A hair-thin sensor tube has to be joined, gas-tight, to a port in a block. Each end of the tube needs an adapter that also seals against the block.

Heights run from the block's top face, on which an aluminium base plate lies.
- Block: a recess 5 mm in diameter and 1.75 mm deep, with a 1.5 mm gas hole in its floor. An O-ring 3 x 1 lies on the floor and needs a gland 0.75 mm high.
- Base plate: a 2 mm hole, 7 mm long, above the recess. The plate can hold the adapter down.
- Tube: 316L, 0.6 mm outside, 0.15 mm wall. It comes down through the hole and ends at -1.3 mm.
- Oxygen at 1 MPa. It must not get into the gap round the tube.
- Temperature: 5 to 50 °C.
- Two per sensor, so 4,000 a year.

The tube's wall is only 0.15 mm, so the joint decides the shape. At the lower end a lip of 1 mm diameter stands 0.3 mm out round the tube. Its 0.2 mm wall is close to the tube's own, so both edges melt together in a laser weld; a solid face would draw the heat away. The weld is on the gas side, which keeps oxygen out of the gap round the tube. 316L matches the tube.

A collar 4.9 mm in diameter and 1 mm thick follows the O-ring into the recess and leaves its 0.75 mm gland. Gas pushes it up with π/4 x 5² x 1 = 20 N, which the base plate takes.

The shank, 1.97 mm across and 7 mm long, is bonded into the plate's 2 mm hole. Only the lowest 2 mm or so of the bore fits the tube closely. Above that it is 1 mm wide, as a 0.6 mm hole right through would be 14 diameters deep. The part is turned, with seal face, lip and close hole cut in one set-up.

The part in FreeCAD (millimetres):

```python
"""End sleeve."""

import math
import FreeCAD as App
import Part
from FreeCAD import Vector

EDGE, SLIP = 0.3, 0.03  # edge break; play of a welded or bonded spigot
RECESS_D, COLLAR_T, SHANK_D, SHANK_BORE = 5, 1, 2, 1  # the collars follow their O-rings into recesses of the block
WELD_LIP_D, WELD_LIP_H = 1, 0.3
CAPILLARY_D = 0.6
CAN_Z = 7
CAPILLARY_Z = -COLLAR_T - WELD_LIP_H
WELD_LIP = [(WELD_LIP_D, CAPILLARY_Z), (WELD_LIP_D, -COLLAR_T), (RECESS_D - 0.4, -COLLAR_T), (RECESS_D - 0.1, EDGE - COLLAR_T)]
END_SLEEVE = [(RECESS_D - 0.1, 0), (SHANK_D - SLIP, 0), (SHANK_D - SLIP, CAN_Z - 0.4), (SHANK_D - 0.2, CAN_Z)]


def half_section(outline, bore=0):
    """The face between an outline and its bore, to be revolved about z."""
    points = [(bore, outline[0][1]), *outline, (bore, outline[-1][1])]
    corners = [Vector(d / 2, 0, z) for d, z in points]
    return Part.Face(Part.makePolygon(corners + corners[:1]))


def drilled_hole(diameter, depth, top):
    """Ends in the point of a 140 degree drill."""
    point_h = diameter / 2 * math.tan(math.radians(20))
    hole = Part.makeCylinder(diameter / 2, depth, Vector(0, 0, top - depth))
    point = Part.makeCone(0, diameter / 2, point_h, Vector(0, 0, top - depth - point_h))
    return hole.fuse(point)


sleeve = half_section(WELD_LIP + END_SLEEVE, CAPILLARY_D).revolve(Vector(0, 0, 0), Vector(0, 0, 1), 360)
sleeve = sleeve.cut(drilled_hole(SHANK_BORE, CAN_Z - COLLAR_T, CAN_Z)).removeSplitter()

result = sleeve
Part.show(result)
```
